Two of these lie side by side as the work bed of a desktop engraving router, so 4,000 are needed a year. Measured from the front end, each rests on two supports 12 mm wide, centred at 14 and 372 mm, and each support has three M4 threads from above, at the section's centreline and 30 mm to either side. Users clamp blanks up to 350 mm long anywhere along the bed with M6 bolts that have 10 mm square heads, which must not turn as the nut is tightened. One section may carry 70 N in mid-span. A moving plate passes 2 mm below the underside, the spindle nose comes down to 16 mm above it, and the pair has 244 mm of width. Dry dust and chips fall on it.

The same clamping feature is needed along the whole length, so this is an extrusion in 6063-T6, sawn to 390 mm and drilled. It is 120 mm wide, and 15 mm high to stay under the spindle nose.

Three T-slots at 30 mm pitch lie over the supports' threads. Their mouths are 7.2 mm wide for M6. Under the 2 mm lips they open to 14 mm, less than the 14.1 mm diagonal of a 10 mm head, and they narrow further below, so the bolt cannot spin.

The fixing screws use the same slots. A 7 mm M4 head drops through the mouth and sits on the 4 mm floor over a 4.5 mm hole, with its top 7 mm below the work surface.

Four slots from below lie on either side of the upper ones and leave leaning webs about 2.5 mm thick. They save metal while keeping most of both skins. With a second moment of about 20,000 mm⁴, 70 N in mid-span bends the section less than 0.05 mm.

The model, in CadQuery:

```python
"""Bed section."""

import cadquery as cq

CLEAR = {3: 3.4, 4: 4.5, 5: 5.5, 6: 6.6}
BED_L = 390
BED_W = 120
BED_T = 15
SLOT_PITCH, SLOT_W, SLOT_LIP, SLOT_FLOOR = 30, 7.2, 2, 4  # takes M6 T-bolts with a square head of 10 (DIN 787), and T-nuts 12 wide; smaller heads would spin
SLOTS = [k * SLOT_PITCH for k in (-1, 0, 1)]
PLATE_T = 12
FRONT_Y = 8
REAR_Y = 378
BED_SCREWS_Y = (FRONT_Y + PLATE_T / 2, REAR_Y - PLATE_T / 2)


def both_sides(*half):
    """The corners of a closed outline that is symmetric about x = 0."""
    return [*half, *[(-x, y) for x, y in reversed(half)], half[0]]


def bed_section():
    """T-slots from above, T-slots from below between them, and one slot in each edge."""
    neck, top = SLOT_W / 2, BED_T - SLOT_LIP
    edges = [
        cq.Location((-BED_W / 2, BED_T / 2, 0), (0, 0, 1), -90),
        cq.Location((BED_W / 2, BED_T / 2, 0), (0, 0, 1), 90),
    ]
    return (
        cq.Sketch()
        .push([(0, BED_T / 2)])
        .rect(BED_W, BED_T)
        .reset()
        .vertices()
        .fillet(0.5)
        .reset()
        .push([(x, 0) for x in SLOTS])
        .polygon(both_sides((4, SLOT_FLOOR), (7, top - 2.5), (7, top), (neck, top), (neck, BED_T)), mode="s")
        .reset()
        .rarray(SLOT_PITCH, 1, 4, 1)
        .polygon(both_sides((neck, 0), (neck, SLOT_LIP), (8, SLOT_LIP), (8, 4.5), (4.5, top - 0.5)), mode="s")
        .reset()
        .push(edges)
        .polygon(both_sides((3, 0), (3, 1.5), (4.5, 1.5), (4.5, 3), (2.5, 5)), mode="s")
        .reset()
    )


bed = cq.Workplane("XZ").placeSketch(bed_section()).extrude(-BED_L)

result = (
    bed.copyWorkplane(cq.Workplane("XY", origin=(0, 0, SLOT_FLOOR)))
    .pushPoints([(x, y) for x in SLOTS for y in BED_SCREWS_Y])
    .hole(CLEAR[4], SLOT_FLOOR)
)
```
